On a transport robot's left side this arm swings 4 degrees up and 3 down on a 25 mm journal and shares the load between a drive wheel and a rear caster; 200 are needed a year. Measured from the pivot axis, the wheel's axle lies 200 mm ahead and 30 below and runs in two 20 x 47 x 14 mm bearings, with a gearbox on the inner side (47 mm spigot 3 mm long, four M5 on a 70 mm circle, the first 22.5 degrees above forward), and the wheel's inner edge turns 36 mm outside the gearbox face. The caster's seat plate bolts on with two M8, 42 and 78 mm behind, its top 4 mm above the axis; a 24.5 mm spring presses down with 97 N at 265 ahead, over a rubber stop, and a second stop hangs above the axle, its face 40 mm over the pivot axis; on a level floor the tyre brings up to 560 N and the caster 905 N, which acts 88 mm behind.

Bearings, gearbox and pivot must stay in line, so I mill them into one piece of 6061 flat bar. At 200 a year a casting pattern would not save the machining.

The arm is 34 mm thick, 2 mm short of the wheel. The 47 mm bore is 31 mm deep and ends at a 3 mm lip, so the two bearings fill 28 mm and the gearbox spigot closes the rest. The M5 heads sink into the outer face, clear of the wheel.

The pivot bore is 28 mm, for flanged bushes on the 25 mm journal. Behind it the arm becomes a tail 21 mm thick. The caster acts 68 mm behind the tail's root, so 905 N gives 62 Nm and about 25 MPa.

At the front a beak 16 mm thick has a pocket 26 mm wide and 4 mm deep that keeps the spring in place, and its flat underside meets the stop. A window between pivot and axle saves weight.

CAD program (build123d, mm):

```python
"""Left rocker, placed as in the robot: x to the right and y forward from the robot's middle, z up from the floor. The pivot axis lies at y = -220, z = 110."""

import math
from build123d import *

CASTER_REACH = 260
CASTER_H = 104
TAIL_SEAT, TAIL_SCREW_Y = (100, 66, 10), 18  # plate between a rear caster and its rocker
DRIVE_X = 232
DRIVE_Y = -20
WHEEL_D = 160
AXLE_Z = WHEEL_D / 2
BEARING = (20, 47, 14)  # 6204
BEARING_OUT = -25
ROCKER_IN, ROCKER_OUT, BOSS_R, LIP_D = -56, -22, 43, 41
GEAR_PCD = 70
MOTOR_SLOPE = 22.5
PIVOT_REACH, PIVOT_Z = 200, 110  # behind the axle and over the floor
PIVOT_Y = DRIVE_Y - PIVOT_REACH
BUSH_D = 28
ROCKER_TOP, PIVOT_BOSS, BELLY_SLOPE, BEAK_Y, BEAK_L, BEAK_Z = 135, 20, 15, 45, 17, 119  # the beak lies between spring and lower buffer
ROCKER_FACES = (DRIVE_X + ROCKER_IN, DRIVE_X + ROCKER_OUT)
ROCKER_X, TAIL_Y, TAIL_Z = sum(ROCKER_FACES) / 2, DRIVE_Y - CASTER_REACH, CASTER_H + TAIL_SEAT[2]
SPRING_POCKET = (26, 4)
SPRING_Z = ROCKER_TOP - SPRING_POCKET[1]
SIDES = (1, -1)  # right, left
X = Vector(1, 0, 0)
CLEAR = {3: 3.4, 4: 4.5, 5: 5.5, 6: 6.6, 8: 9}
CUT = Mode.SUBTRACT


def circle_of(d, count, start=0):
    turns = [math.radians(start + 360 * k / count) for k in range(count)]
    return [(d / 2 * math.cos(a), d / 2 * math.sin(a)) for a in turns]


def outline(points, radius=0):
    with BuildSketch() as s:
        Polygon(*points, align=None)
        if radius:
            fillet(s.vertices(), radius)
    return s.sketch


def discs(d, at=((0, 0),)):
    with BuildSketch() as s:
        with Locations(*at):
            Circle(d / 2)
    return s.sketch


PLAN, ACROSS, ALONG = Plane.XY, Plane.XZ, Plane.YZ  # sketches in (x, y), (x, z) and (y, z)


def prism(sketch, plane, start, end, mode=Mode.ADD):
    """Extrudes a sketch between two stations; across the robot these are values of y."""
    if plane is ACROSS:
        start, end = -end, -start
    extrude(plane.offset(start) * sketch, amount=end - start, dir=plane.z_dir, mode=mode)


SPRINGS = [(s * ROCKER_X, BEAK_Y) for s in SIDES]
TAIL_SCREWS = [(s * ROCKER_X, TAIL_Y + e * TAIL_SCREW_Y) for s in SIDES for e in (-1, 1)]
GEAR_SCREWS = [(DRIVE_Y + y, AXLE_Z + z) for y, z in circle_of(GEAR_PCD, 4, 45 - MOTOR_SLOPE)]
GEAR_SEAT = ROCKER_IN + 20


def rocker_outline():
    """Side view: a tail over the rear caster, a boss round the pivot, a belly that slopes to the axle's boss, and a beak."""
    slope = math.radians(BELLY_SLOPE)
    end, heel, nose, tip = TAIL_Y - TAIL_SEAT[1] / 2, PIVOT_Y - PIVOT_BOSS, DRIVE_Y + BOSS_R, BEAK_Y + BEAK_L
    belly = PIVOT_Z - PIVOT_BOSS * (1 / math.cos(slope) - math.tan(slope))
    corners = {(tip, ROCKER_TOP): 2, (end, ROCKER_TOP): 4, (end, TAIL_Z): 2, (heel, TAIL_Z): 6.5, (heel, belly): 16,
               (nose, belly - (nose - heel) * math.tan(slope)): BOSS_R, (nose, BEAK_Z): 6.5, (tip, BEAK_Z): 2}
    with BuildSketch() as s:
        Polygon(*corners, align=None)
        for point, radius in corners.items():
            fillet(s.vertices().sort_by_distance(point)[0], radius)
    return s.sketch


def rocker_window():
    return outline([(PIVOT_Y + y, ROCKER_TOP + z) for y, z in ((35, -14), (35, -40), (148, -70), (148, -14))], 9)


def bore(centre, profile):
    """Cuts (diameter, x) points, revolved about a line across the robot through (y, z)."""
    y, z = centre
    revolve(PLAN.offset(z) * outline([(x, y + d / 2) for d, x in profile]), Axis((0, y, z), X), mode=CUT)


side = -1

inner, outer = ROCKER_FACES
seat = DRIVE_X + BEARING_OUT
with BuildPart() as p:
    prism(rocker_outline(), ALONG, inner, outer)
    prism(rocker_window(), ALONG, inner, outer, CUT)
    bore((DRIVE_Y, AXLE_Z), [(0, inner), (BEARING[1] + 1, inner), (BEARING[1], inner + 0.5), (BEARING[1], seat), (LIP_D, seat), (LIP_D, outer), (0, outer)])
    bore((PIVOT_Y, PIVOT_Z), [(0, inner), (BUSH_D + 2, inner), (BUSH_D, inner + 1), (BUSH_D, outer - 1), (BUSH_D + 2, outer), (0, outer)])
    prism(discs(CLEAR[5], GEAR_SCREWS), ALONG, inner, outer, CUT)
    prism(discs(10, GEAR_SCREWS), ALONG, DRIVE_X + GEAR_SEAT, outer, CUT)
    prism(discs(CLEAR[8], TAIL_SCREWS[:2]), PLAN, TAIL_Z, ROCKER_TOP, CUT)
    prism(discs(SPRING_POCKET[0], SPRINGS[:1]), PLAN, SPRING_Z, ROCKER_TOP, CUT)
    if side < 0:
        mirror(about=Plane.YZ, mode=Mode.REPLACE)

result = p.part
```
